- Job: closes the back of a robot's connector box and carries its two bulkhead connectors.
- Datum: plate centre, u up, v across.
- Box: rim 114 × 192 mm outside, with a rubber gasket. Four long M5 screws pass through at (±47, ±86).
- Power connector at (−27, 0): panel opening 35 × 108 mm, flange 43 × 140 mm, M4 screws at ±16 and ±65 from its centre.
- Signal connector at (27, 0): panel opening 35 × 60 mm, flange 43 × 93 mm, M4 screws at ±16 and ±41.5.
- Both can be changed from outside with the plate in place, when nobody can hold a nut inside.
- An M5 earth screw inside the box, clear of both flanges.
- Loads: plugs pushed in and pulled by hand, and the weight of their cables.
- Dusty factory air with oil splash. 400 a year.

With no access behind, the plate itself has to hold the connector screws. That sets its thickness: 4 mm of mild steel gives an M4 thread its own diameter of engagement, nearly six turns. Aluminium of that thickness would hold a screw that is often undone less well.

The outline is 114 × 192 mm with 10 mm corners, flush with the box's rim. The two openings leave a 19 mm bar between them and at least 12.5 mm to the edges, so the plate stays stiff when a plug is pushed home.

The earth thread sits at (27, 62). The signal connector's flange ends at 46.5 mm, so the screw's tip comes out clear of it. A toothed washer under the screw bites through the paint.

A laser cuts the outline, both openings and the four 5.5 mm holes from flat sheet. The eight M4 threads and the M5 are then drilled and tapped in a jig, and the plate is tumbled and painted.

The part in CadQuery (millimetres):

```python
"""Connector plate."""

import cadquery as cq

CLEAR = {3: 3.4, 4: 4.5, 5: 5.5, 6: 6.6, 8: 9, 10: 11, 12: 13.5, 16: 17.5, 20: 22}
HOOD_WIDTH = 194
HOOD_HEIGHT = 116
PANEL = 4
HOOD_SCREW = (47, 86)
PLATE_EARTH = (27, 62)
POWER = {"cutout": (35, 108), "screw": (16, 65), "at": (-27, 0)}
ENCODERS = {"cutout": (35, 60), "screw": (16, 41.5), "at": (27, 0)}


def corners(x, y):
    return [(x, y), (-x, y), (-x, -y), (x, -y)]


def panel(width, height, radius, at=(0, 0)):
    return (
        cq.Workplane("XY")
        .box(width, height, PANEL, centered=(True, True, False))
        .edges("|Z")
        .fillet(radius)
        .translate((*at, 0))
    )


def cutout(fitting):
    return panel(*fitting["cutout"], 3, fitting["at"])


def fitting_spots(fitting):
    x, y = fitting["at"]
    return [(x + u, y + v) for u, v in corners(*fitting["screw"])]


def drilled(plate, spots, d):
    """The plate with round holes through it."""
    return plate.faces(">Z").workplane(origin=(0, 0, PANEL)).pushPoints(spots).hole(d)


plate = panel(HOOD_HEIGHT - 2, HOOD_WIDTH - 2, 10).cut(cutout(POWER)).cut(cutout(ENCODERS))

plate = drilled(plate, corners(*HOOD_SCREW), CLEAR[5])  # box screws
plate = drilled(plate, fitting_spots(POWER) + fitting_spots(ENCODERS), 4)  # connector screws, M4
plate = drilled(plate, [PLATE_EARTH], 5)  # earth screw, M5

result = plate
```
